The forearm of a subsea camera arm runs 141 mm above its elbow axis, and one plate must carry it there from the elbow's actuator, with 140 N m and 280 at the peak. Taking that axis as datum, with x along the forearm and y up, the actuator's hub ends in a 37.95 mm square with its sides along x and y, its corners turned down to 47 mm diameter, and four M8 threads on its diagonals, on a 28 mm circle; a cross-piece meets the plate with its end face between x = 105 and 150 and y = 91 and 191, 3 mm short of the hub's end, with M6 threads at x = 116 and 136, y = 99 and 183. It works in sea water, weight on the arm counts, and two a year are needed.

The plate has to climb 141 mm within 150 mm of length. A straight arm at about 48° does it most directly, so the outline is a 50 mm radius round the hub, two nearly parallel edges 100 mm apart, and a squared end that covers the cross-piece.

Four M8 screws so close to the axis hold only about 4 × 17 kN × 0.15 × 14 mm = 140 N m by friction. The hub's square drives the rest, in a milled pocket 38 mm wide and 3 mm deep, which also makes up the step to the cross-piece.

I laser-cut it from 8 mm 6061. Two windows, 52 and 34 mm, lighten it. Beside the larger one the plate sees about 25 MPa at 280 N m, far below yield. Four 6.6 mm holes take the cross-piece's screws.

CAD program (FreeCAD, mm):

```python
"""Elbow near cheek."""

import math
import FreeCAD as App
import Part
from FreeCAD import Vector

CLEAR = {3: 3.4, 4: 4.5, 5: 5.5, 6: 6.6, 8: 9, 10: 11, 12: 13.5}  # ISO 273, medium
CRANK = 141
CHEEK_R, CHEEK_T, CRANK_X = 50, 8, 150
CHANNEL_H, CHANNEL_WALL, CHANNEL_SCREWS = 45, 16, (14, 34)
SQUARE, LINK_PCD, LINK_SCREWS, LINK_M = 38, 28, 4, 8
TENON = 3  # an arm hub's driving square stands so deep in its pocket
BOTH = (-1, 1)


def polar(r, angle, centre=(0, 0)):
    return centre[0] + r * math.cos(math.radians(angle)), centre[1] + r * math.sin(math.radians(angle))


def circle(d, count, start=0, centre=(0, 0)):
    return [polar(d / 2, start + 360 * k / count, centre) for k in range(count)]


def drill(spots, d, thick):
    """Cylinders for holes through a plate that lies on z = 0."""
    return [Part.makeCylinder(d / 2, thick, Vector(x, y, 0)) for x, y in spots]


def link_screws():
    return circle(LINK_PCD, LINK_SCREWS, 180 / LINK_SCREWS)


def hub_seat(thick):
    """The square pocket and screw holes for an arm actuator's hub, in the face at z = thick."""
    pocket = Part.makeBox(SQUARE, SQUARE, TENON, Vector(-SQUARE / 2, -SQUARE / 2, thick - TENON))
    pocket = pocket.makeFillet(5.5, [e for e in pocket.Edges if e.BoundBox.ZLength > TENON / 2])
    return [pocket] + drill(link_screws(), CLEAR[LINK_M], thick)


def channel_screws(x, y):
    return [(x - back, y + j * (CHEEK_R - CHANNEL_WALL / 2)) for j in BOTH for back in CHANNEL_SCREWS]


# a third number rounds that corner
shape = [polar(CHEEK_R, -42), (CRANK_X, CRANK - CHEEK_R - 2, 5), (CRANK_X, CRANK + CHEEK_R, 3),
         (CRANK_X - CHANNEL_H - 2, CRANK + CHEEK_R, 10), polar(CHEEK_R, 138)]

points = [Vector(p[0], p[1], 0) for p in shape]
edges = [Part.LineSegment(a, b).toShape() for a, b in zip(points, points[1:])]
edges.append(Part.Arc(points[-1], Vector(*polar(CHEEK_R, 228), 0), points[0]).toShape())
plate = Part.Face(Part.Wire(edges)).extrude(Vector(0, 0, CHEEK_T))

for x, y, radius in (p for p in shape if len(p) > 2):
    middle = Vector(x, y, CHEEK_T / 2)
    plate = plate.makeFillet(radius, [e for e in plate.Edges if e.CenterOfMass.distanceToPoint(middle) < 0.01])

holes = []
for x, y, d in [(60, 62, 52), (98, 132, 34)]:
    holes += drill([(x, y)], d, CHEEK_T)
holes += drill(channel_screws(CRANK_X, CRANK), CLEAR[6], CHEEK_T)
holes += hub_seat(CHEEK_T)

result = plate.cut(holes).removeSplitter()
Part.show(result)
```
